At each end of a robot's bridge is a machined block with a large open pocket. In the left one a toothed belt runs at up to 3,000 rpm; the right one holds only the end of a screw. Both pockets need closing.

- Block face: 104 mm high, 125 mm deep from front to rear, flat all round the pocket.
- M3 threads 5.5 mm deep in its corners: 8 mm from the top and bottom edges, 9 mm from the front edge, 8 mm from the rear.
- Fingers must stay out. It comes off for belt changes.
- It is in plain view beside painted neighbours, and nothing rests on it.
- Two per robot, so 600 a year, and one part should fit both ends.

The cover carries no load, so a flat laser-cut sheet is enough: 1.5 mm 5052, which doesn't rust where a screw scratches the paint. It has the block's own outline, 104 × 125 mm with 1 mm corners, so its edges run flush with the block.

Four 3.4 mm holes match the corner threads. An M3 × 6 screw passes the sheet and enters 4.5 mm of the 5.5 mm thread, so it clamps before it bottoms.

The hole pattern isn't the same front and rear, at 9 and 8 mm, but it is symmetrical about the horizontal middle line. Turned over, the piece for the left end fits the right, so one part serves both with no marking. For that reason it has no fold, and no visible side of its own: it is tumbled, which breaks all its edges alike, and powder coated. One mistake stays possible: both rows of holes are alike, so the cover also screws on turned front to rear, and then stands 1 mm past the block's rear edge and leaves 1 mm bare at the front. The edge with its holes 9 mm in goes to the front, and the fitter checks that all edges are flush before tightening the screws.

The part in FreeCAD (millimetres):

```python
"""End cover, drawn with the block's front up: x points out of the block from its inner face, y runs along its height, and z points to its front."""

import FreeCAD as App
import Part
from FreeCAD import Vector

NX = Vector(-1, 0, 0)


def both(value):
    return (-value, value)


def grid(xs, ys, zs):
    """All points with one of the given values in each coordinate."""
    xs, ys, zs = (v if isinstance(v, tuple) else (v,) for v in (xs, ys, zs))
    return [Vector(x, y, z) for x in xs for y in ys for z in zs]


CLEAR = {3: 3.4, 4: 4.5, 5: 5.5, 6: 6.6, 8: 9}
SHEET = 1.5  # the cover's thickness
END_T = 33.5
END_HALF = 52
END_FRONT = 25
END_REAR = -100
END_COVER_HOLES = (both(44), (16, -92))


def drill(shape, points, out, d, depth):
    return shape.cut([Part.makeCylinder(d / 2, depth, point, -out) for point in points])


def flat(us, vs, t, radius, x):
    """A plate with rounded corners, standing on the plane at x."""
    plate = Part.makeBox(t, max(us) - min(us), max(vs) - min(vs), Vector(x, min(us), min(vs)))
    corners = [e for e in plate.Edges if abs(e.Vertexes[0].X - e.Vertexes[1].X) > t / 2]
    return plate.makeFillet(radius, corners)


cover = flat(both(END_HALF), (END_REAR, END_FRONT), SHEET, 1, END_T)
cover = drill(cover, grid(END_T, *END_COVER_HOLES), NX, CLEAR[3], SHEET)

result = cover
Part.show(result)
```
